- Upright pin on which a vacuum chamber's door turns.
- Datum: top of a fixed fork, 29 mm high. Its two lugs are 5.1 and 5.5 mm thick, with a gap of 18.4 between them.
- The lugs have slots 6.05 mm wide. The pin slides 1.15 mm along them at each pump-down.
- In the gap sits the door's leaf, with two plastic bushes of 6 mm bore.
- It goes in from above, must not drop or climb out, and must come out again to lift the door off.
- Under the lower fork there are 13 mm to the bench.
- If the open door is forced, one pin takes 1.1 kN sideways; the door's weight rests on the fork, not on the pin.
- Runs dry, 50,000 cycles; 200 a year.

The sideways load decides the steel. Spread over the bushes, 1.1 kN bends the pin with about 4,000 N mm, which is near 200 MPa at this diameter. Annealed 304 yields at about that; 17-4PH aged to H900 has several times more, and its hardness suits sliding in the slots.

I turn it to 5.94 mm, which leaves 0.06 mm in the bushes and 0.11 in the slots, so it turns and slides freely without rattle.

A head of 10 x 2 mm rests on the fork. Below the fork a groove, 4 mm across and 0.75 wide, takes a standard clip that pulls off sideways. It starts 29.3 mm under the head, so the fork has 0.3 of play. The shank is 32 mm long and stands 3 mm out below, well clear of the bench. The tip is chamfered for entry.

The part in CadQuery (millimetres):

```python
"""Hinge pin."""

import cadquery as cq

PIN_D, PIN_PLAY, PIN_L, PIN_HEAD_D, PIN_HEAD_H = 6, 0.06, 32, 10, 2
FORK_H = 29
CLIP_GROOVE_D = 4
CLIP_GROOVE_W = 0.75
CLIP_AT = FORK_H + 0.3  # under the pin's head
EDGE = 0.5  # chamfer on the head's top and on the tip

pin = (
    cq.Workplane("XY")
    .circle(PIN_HEAD_D / 2)
    .extrude(PIN_HEAD_H)
    .faces("<Z")
    .workplane()
    .circle((PIN_D - PIN_PLAY) / 2)
    .extrude(PIN_L)
    .faces("<Z or >Z")
    .edges()
    .chamfer(EDGE)
)

clip_groove = (
    cq.Workplane("XY")
    .workplane(offset=-CLIP_AT)
    .circle(PIN_D / 2)
    .circle(CLIP_GROOVE_D / 2)
    .extrude(-CLIP_GROOVE_W)
)

result = pin.cut(clip_groove)
```
